This cell carries a cemented triplet in a 20x phase contrast objective, and must shift up to 0.1 mm any way to centre the image before it is fixed. Measured forward from the flat ring it sits on, a second ring presses back at 3.5 mm; both are 17.8 mm inside and 20.2 mm outside, in a 20.4 mm bore where four pins through 1.5 mm holes push at 1.7 mm. The 15.5 mm triplet has the vertex of its convex rear face (radius 34 mm) at 4.4 mm, a 17.8 mm bore ahead narrows to 16 mm at 7.7 mm, and a 16 mm lens behind, its convex front of 24.4 mm radius, advances until its rim reaches 2.45 mm; the cell sits enclosed at 0 to 40 °C, bears the clamping and 4.9 g of glass, must not reflect stray light, and is needed 1,500 times a year.

The sideways shift sets the outside: 20.2 mm in the 20.4 mm bore leaves 0.1 mm all round. Since the image decides the final position, this diameter needs no lapping. I turn the cell from free-cutting brass and blacken it against stray light.

The land is 3.5 mm long, to fill the space between the rings. The pins meet it at 1.7 mm, almost mid-height, so they slide the cell with little tendency to tip it.

Ahead of the land the neck is 17.4 mm across. That leaves 0.2 mm a side in the 17.8 mm bore, for the cell's shift and the front ring's, and 0.93 mm of wall round the glass. The neck ends at 7 mm, 0.7 mm short of the narrowing.

The triplet rests on the edge of a 14.6 mm bore, in a 15.54 mm pocket that leaves 0.02 mm for glue.

At the rear, a 16.6 mm mouth lets the advancing lens in. It clears the rim by 0.3 mm a side, or 0.2 mm at full shift, then tapers to the bore.

CAD program (OpenSCAD, mm):

```openscad
// Second cell.

$fn = 96;

GLUE = 0.04;
FLOAT = 0.2;
EDGE = 0.2;
L2_D = 15.5;
L2_Z = 52.1;
L2_T = 7.2;
L2_REAR = 34;
CELL_D = 20.4;
GUIDE_TO = 40;
SECOND_L = 7;
SECOND_LAND = 3.5;
SECOND_NECK = 17.4;
SECOND_BORE = 14.6;
SECOND_MOUTH = 16.6;  // the 16 mm lens behind advances into it
SECOND_MOUTH_L = 2.7;
SHIM_T = 0.5;
SECOND_Z = GUIDE_TO + SHIM_T;

// How far a lens face falls back from its vertex at diameter d; a hollow face rises.
function sag(radius, d) = radius - sign(radius) * sqrt(pow(radius, 2) - pow(d, 2) / 4);

// Half section of a turned piece. Outlines are [diameter, z].
module section(outside, inside) {
    inside_down = [for (i = [len(inside) - 1 : -1 : 0]) inside[i]];
    polygon([for (p = concat(outside, inside_down)) [p[0] / 2, p[1]]]);
}

L2_SEAT = L2_Z - L2_T + sag(L2_REAR, SECOND_BORE) - SECOND_Z;
SECOND_OUT = [
    [CELL_D - FLOAT - EDGE, 0],
    [CELL_D - FLOAT, EDGE / 2],
    [CELL_D - FLOAT, SECOND_LAND],
    [SECOND_NECK, SECOND_LAND],
    [SECOND_NECK, SECOND_L]
];
SECOND_IN = [
    [SECOND_MOUTH, 0],
    [SECOND_MOUTH, SECOND_MOUTH_L],
    [SECOND_BORE, SECOND_LAND],
    [SECOND_BORE, L2_SEAT],
    [L2_D + GLUE, L2_SEAT],
    [L2_D + GLUE, SECOND_L]
];

module cell() {
    rotate_extrude() section(SECOND_OUT, SECOND_IN);
}

cell();
```
